- Backing for the short rear piece of a robot's bumper, at a corner. One left and one right.
- Datum: the inner corner of the bumper, at mid-height. The frame's own corner is 2 mm inside it.
- The bumper must cover at least 152 mm of the frame from its corner.
- Side board: 19 mm thick, same height, meeting this one at a right angle.
- Corner bracket on the inside: 3 mm metal, with 4.2 x 16 mm wood screws 20 and 40 mm from the datum, at mid-height and 34 mm above it.
- Outside: two soft rolls, 63.5 mm each, one over the other.
- Cloth cover, 0.4 mm thick, round board and rolls. It lies between the board's inside and the datum.
- Behind it: the frame's edge, 12.7 mm high, over nearly the whole length. Its top is 12 mm below mid-height.
- Bump: about 2.5 kN.
- Two a year.

The board spreads a bump from the soft rolls to a narrow metal edge. I use 19 mm plywood, which holds screws and doesn't split along one grain. Over some 155 x 12.7 mm of edge, 2.5 kN presses with about 1.3 MPa on average. The edge's top is pressed harder and may dent the wood, for a bump at mid-height passes 12 mm above it. That also tips the board's upper half inward, with about 30 N m. At the upper screws, 46 mm above the edge, this makes some 0.65 kN, which the corner bracket and the side board's mitred end take.

It is sawn 125 mm high, so the two rolls, 127 mm together, cover it. From the inner corner it is 165 mm long, which covers 163 mm of frame. The corner end is mitred at 45° to meet the side board; the other end is square.

Pilot holes of 3 mm go 15 mm deep from the inside, deeper than the 13 mm of screw and short of the outer face. There are six: at 20 and 40 mm along, at mid-height and 34 mm above and below. The bracket uses four. The other row lets one shape, turned over, serve left and right.

CAD program (FreeCAD, mm):

```python
"""Rear board."""

import FreeCAD as App
import Part
from FreeCAD import Vector

BOARD_H = 125
BOARD_T = 19
CLOTH = 0.4
BUMPER_REAR = 165
CORNER_SCREWS = (20, 40)
CORNER_RISE = 34
PILOT_D, PILOT_DEPTH = 3, 15


def board_screws():
    """Where the brackets' screws enter a board: along it, and over its middle. A board serves either way up."""
    return [(x, z) for x in CORNER_SCREWS for z in (-CORNER_RISE, 0, CORNER_RISE)]


length = BUMPER_REAR
back = CLOTH + BOARD_T

# Mitres the corner end
profile = Part.makePolygon([
    Vector(-CLOTH, CLOTH, -BOARD_H / 2),
    Vector(length, CLOTH, -BOARD_H / 2),
    Vector(length, back, -BOARD_H / 2),
    Vector(-back, back, -BOARD_H / 2),
    Vector(-CLOTH, CLOTH, -BOARD_H / 2),
])
board = Part.Face(profile).extrude(Vector(0, 0, BOARD_H))

holes = [
    Part.makeCylinder(PILOT_D / 2, PILOT_DEPTH, Vector(x, CLOTH, z), Vector(0, 1, 0))
    for x, z in board_screws()
]
board = board.cut(Part.makeCompound(holes))

result = board
Part.show(result)
```
